Two vertical 6 mm guide rods, fixed at their lower ends, need holding at the top. A light arm slides on them over 112 mm.

Use the first rod's axis and the level where its spring ends as datum. The second rod is 22 mm to the left. Both rods end 8 mm above the datum level. A vertical 8 mm plate has its front face 60 mm behind the rods; M4 screws can come through it from behind, in line with each rod and 4 mm above the datum level. A coil spring, 9 mm outside, surrounds the first rod and pushes up on your part with at most 6 N. The sliding arm adds about 2 N sideways. A hot box stands 18 mm to the right of the first rod. The rods are put in place before your part, which comes down over them. 200 a year.

Loads of 6 N and 2 N ask for very little strength, so position decides the design. A flat plate, 42 x 70 x 8 mm, reaches from the vertical plate to 10 mm beyond the rods. It is milled from 6061 and anodised. Its right edge stays 8 mm from the hot box.

Both rod holes are reamed to 6.04 mm. That is a light sliding fit, so the part can be lowered over rods that already stand. A 0.4 mm lead-in on the underside helps them enter. The underside is also the spring's seat, with no separate cup.

The screws enter the rear edge at mid-thickness. An 8 mm plate leaves 2 mm of metal above and below an M4 thread, and 10 mm of thread length makes up for the soft metal. The front corners are rounded to 6 mm.

The part in FreeCAD (millimetres):

```python
"""Rod bracket."""

import FreeCAD as App
import Part
from FreeCAD import Vector

DOWN = Vector(0, 0, -1)
AFT = Vector(0, 1, 0)
PITCH = {3: 0.5, 4: 0.7, 5: 0.8, 6: 1}  # ISO metric coarse


PLATE_T = 8
RODS_Y = 10
WALL_Y = 70
GUIDES_X = (-82, -104)


def drill(piece, places, way, d, depth):
    """A hole under each place, with its mouth facing way."""
    return piece.cut([Part.makeCylinder(d / 2, depth, p, way * -1) for p in places])


def tap(piece, places, way, d, depth):
    """A blind thread, drilled three pitches deeper."""
    piece = drill(piece, places, way, d, depth)
    return drill(piece, places, way, d - PITCH[d], depth + 3 * PITCH[d])


def lead_in(piece, places, way, d, size=0.4):
    r = d / 2 + size
    return piece.cut([Part.makeCone(r, 0, r, p, way * -1) for p in places])


span = GUIDES_X[1] - GUIDES_X[0]
depth_y = WALL_Y - RODS_Y
seats = [Vector(0, 0, 0), Vector(span, 0, 0)]
screws = [Vector(x, depth_y, PLATE_T / 2) for x in (0, span)]

p = Part.makeBox(20 - span, depth_y + 10, PLATE_T, Vector(span - 10, -10, 0))
corners = [
    e for e in p.Edges
    if abs(e.CenterOfMass.y + 10) < 1e-4 and abs(e.CenterOfMass.z - PLATE_T / 2) < 1e-4
]
p = p.makeFillet(6, corners)
p = drill(p, seats, DOWN, 6.04, PLATE_T)
p = lead_in(p, seats, DOWN, 6.04)
p = tap(p, screws, AFT, 4, 10)

result = p
Part.show(result)
```
